- Design the rail that joins the front and rear corner posts at either end of a machine cabinet, at the bottom and again near the top. The posts' faces are 700 mm apart and have 8 mm T-slots up their middles.
- Positions are from the front end. At 510 mm a cross rail butts on the inner face. It brings an M8 button-head screw, whose head lies inside this rail and is turned with a 5 mm key from outside the cabinet.
- Also at 510 mm, a 40 mm square upright with M8-threaded ends stands between lower and upper rail.
- Foot plates bolt under the lower rail with M8 screws, 64 and 136 mm from each end. Conveyor sides rest on the upper rail at 20 and 620 mm; a roof sheet takes M5 screws at 160 and 480 mm.
- Panels fill the openings beside it, so joints mustn't project there.
- Load: allow 500 N at 510 mm.
- 240 a year, one pattern for left, right, top and bottom.

This is a 700 mm length of 40 mm square slotted 6063, sawn, drilled in a jig and anodised. Its slots take the foot plate's bolts wherever they fall.

A 20 mm pocket, 16 mm deep and 20 mm from each end, holds an anchor whose screw runs along the slot into the post. The joint stays inside the profile and leaves the panel openings clear.

At 510 mm two bores cross. A 9 mm hole, counterbored to the slot's floor, takes the upright's bolt. A 7 mm hole at right angles admits the key for the cross rail's screw, which must be tightened before the bolt goes in. The key hole runs right through, so the rail serves either end of the cabinet, and turned over it serves top or bottom.

As a simple beam it sees 500 × 510 × 190/700 = 69 N m there. On the bored section, about 4.6 cm³, that is 15 N/mm², which is low for 6063-T6.

The part in CadQuery (millimetres):

```python
"""End rail, stood on its front end. Its +y face turns away from the upright: down in the lower rail, up in the upper."""

import cadquery as cq

CELL = 40
HALF = CELL / 2
SLOT_W, SLOT_LIP, SLOT_DEEP = 8.2, 4.5, 12.2  # slot 8, for M5 to M8 slot nuts
SLOT_ROOM, SLOT_KNEE, SLOT_FLOOR = 20, 7.7, 11
CORE_D, CORE_KEY_HOLE = 6.8, 7
ANCHOR_D = 20
ANCHOR_BACK = 20
ANCHOR_DEEP = 16
CLEAR = {3: 3.4, 4: 4.5, 5: 5.5, 6: 6.6, 8: 9}  # clearance holes
CAB_Y = 430  # half depth
IN_Y = CAB_Y - CELL
OPEN_Y = IN_Y - CELL
WALL_Y = 160  # upright and cross rail, behind the cabinet's middle

CAP_HEAD = {3: (5.5, 2.5), 4: (7, 3), 5: (8.5, 4), 6: (10, 5), 8: (13, 6)}  # head, key
ROOM_SIDE = [(SLOT_ROOM / 2, HALF - SLOT_LIP), (SLOT_ROOM / 2, HALF - SLOT_KNEE), (SLOT_FLOOR / 2, HALF - SLOT_DEEP)]
SLOT_SIDE = [(SLOT_W / 2, HALF), (SLOT_W / 2, HALF - SLOT_LIP), *ROOM_SIDE]
SLOT = SLOT_SIDE + [(-x, y) for x, y in SLOT_SIDE[::-1]]
CORNER_VOID = [(12, 12), (18, 12), (18, 18), (12, 18)]

long = 2 * OPEN_Y
anchors = (ANCHOR_BACK, 2 * OPEN_Y - ANCHOR_BACK)
bolts = [OPEN_Y + WALL_Y]
keys = [OPEN_Y + WALL_Y]

bar = cq.Workplane("XY").rect(CELL, CELL).extrude(long).edges("|Z").fillet(2)
bar = bar.cut(cq.Workplane("XY").circle(CORE_D / 2).extrude(long))

slot = cq.Workplane("XY").polyline(SLOT).close().extrude(long)
corner = cq.Workplane("XY").polyline(CORNER_VOID).close().extrude(long)
for turn in (0, 90, 180, 270):
    bar = bar.cut(slot.rotate((0, 0, 0), (0, 0, 1), turn))
    bar = bar.cut(corner.rotate((0, 0, 0), (0, 0, 1), turn))

bar = (
    bar.copyWorkplane(cq.Workplane("ZX", origin=(0, HALF, 0)))
    .pushPoints([(z, 0) for z in anchors])
    .circle(ANCHOR_D / 2)
    .cutBlind(-ANCHOR_DEEP)
)
bar = (
    bar.copyWorkplane(cq.Workplane("ZX", origin=(0, HALF, 0)))
    .pushPoints([(z, 0) for z in bolts])
    .cboreHole(CLEAR[8], CAP_HEAD[8][0] + 1, SLOT_DEEP, CELL)
)
bar = (
    bar.copyWorkplane(cq.Workplane("YZ", origin=(HALF, 0, 0)))
    .pushPoints([(0, z) for z in keys])
    .hole(CORE_KEY_HOLE, CELL)  # for the 5 mm key, from either side
)

result = bar
```
